Pupils lay their own small circuit boards, up to 50 g and with 1 mm solder tails, on the painted steel deck of a classroom robot, and this piece supports a board's front edge and keeps the tails off the metal. Another strip, also 1.5 mm thick and about 58 mm behind this one, carries the board's rear edge. The deck is flat and 104 mm wide over its two long edges, which are rounded to 2.5 mm; between the two strips, close to the rear one, a metal rivet head 5 mm wide stands 0.8 mm above it; slack wires hang within 5 mm of its front edge and must stay free. It is used indoors, put on by hand, and needed 2,000 times a year.

Foam tape suits a load of half a newton: it insulates, gives under uneven solder joints and sticks on without holes in the deck. It is 1.5 mm thick, so 1 mm tails stay clear of the steel beside the strip and sink into the foam on it. They don't clear the rivet head: they end 1.5 - 1 = 0.5 mm above the deck and the head is 0.8 mm high, so tails over it touch it and may be shorted. Both strips must become 3 mm thick, which leaves 3 - 1 - 0.8 = 1.2 mm over the head.

The strip is 104 mm long, the deck's full width, so a board can lie anywhere across it. The last 2.5 mm at each end lie over the deck's rounded edges and hold less well there. A width of 12 mm gives a board's edge room to rest. The strip is stuck on with its front side 6 mm behind the deck's front edge, which leaves the wires there free.

Die cutting from self-adhesive sheet needs only a simple knife. The corners are rounded to 0.5 mm.

CAD program (build123d, mm):

```python
"""Front strip."""

from build123d import *

CHASSIS_W = 104
TAPE_W, TAPE_T, TAPE_R = 12, 1.5, 0.5
FRONT_STRIP_L = CHASSIS_W
length = FRONT_STRIP_L
thickness = TAPE_T

with BuildPart() as strip:
    with BuildSketch():
        RectangleRounded(length, TAPE_W, TAPE_R)
    extrude(amount=thickness)

result = strip.part
```
